Two upright steel cheeks, each 6 mm thick with 60 mm between them, hold the pivots of a linkage that carries a rehabilitation robot's legs. Only one cheek is bolted to the machine, so your part has to join the other one to it. Measured from the lower pivot, rearward and up: the cheeks' rear portion ends at 250 rearward and runs from -310 to 275 in height. A cable crosses between the cheeks at 152 rearward and 50 up, in a 25 mm hole. Everything ahead of that belongs to the moving links. Three small tapped holes through each cheek must stay free of weld: M3 at 240 rearward and 100 up, M4 at 243 and -120, and M4 at 224 and -280.

The free cheek brings half the load: about 365 N downward, and 290 N m that tries to turn it in its own plane. Indoors. Sixty a year.

A few separate cross bars would hold the cheeks apart but let them twist against each other. A closed tube standing upright between them makes the pair one stiff box, and its 60 mm width also sets the gap during welding.

It is S235 box tube, 60 × 40 × 4, and 480 mm long. The 290 N m is resisted over that length, so about 600 N at each end does it, and the welds are lightly loaded. The 4 mm wall suits a weld to the 6 mm cheeks.

It stands from 280 below the pivot to 200 above, and from 202 to 242 rearward. That keeps it 37 mm behind the cable hole and 8 mm inside the cheeks' rear edge, where there is still plate to weld to. Both ends are sawn square and no holes are needed. The welds along the rear edge stop 15 mm either side of the tapped holes at 100 above and 120 below the pivot, and the lower end is not welded across, since a bead there would fill the third hole's thread.

CAD program (CadQuery, mm):

```python
"""Cabinet spine. The origin is the middle of its lower end, 222 behind and 280 below the lower pivot; x runs across the cheeks, y rearward and z up."""

import cadquery as cq

FORK_HALF = 30
SPINE_TUBE = (2 * FORK_HALF, 40, 4)


def panel(length, width, radius=3):
    return cq.Sketch().rect(length, width).vertices().fillet(radius).reset()


def box_tube(width, height, wall, length):
    outer = cq.Workplane("XY").placeSketch(panel(width, height, 2 * wall)).extrude(length)
    inner = cq.Workplane("XY").placeSketch(panel(width - 2 * wall, height - 2 * wall, wall)).extrude(length)
    return outer.cut(inner)


length = 480

result = box_tube(*SPINE_TUBE, length)
```
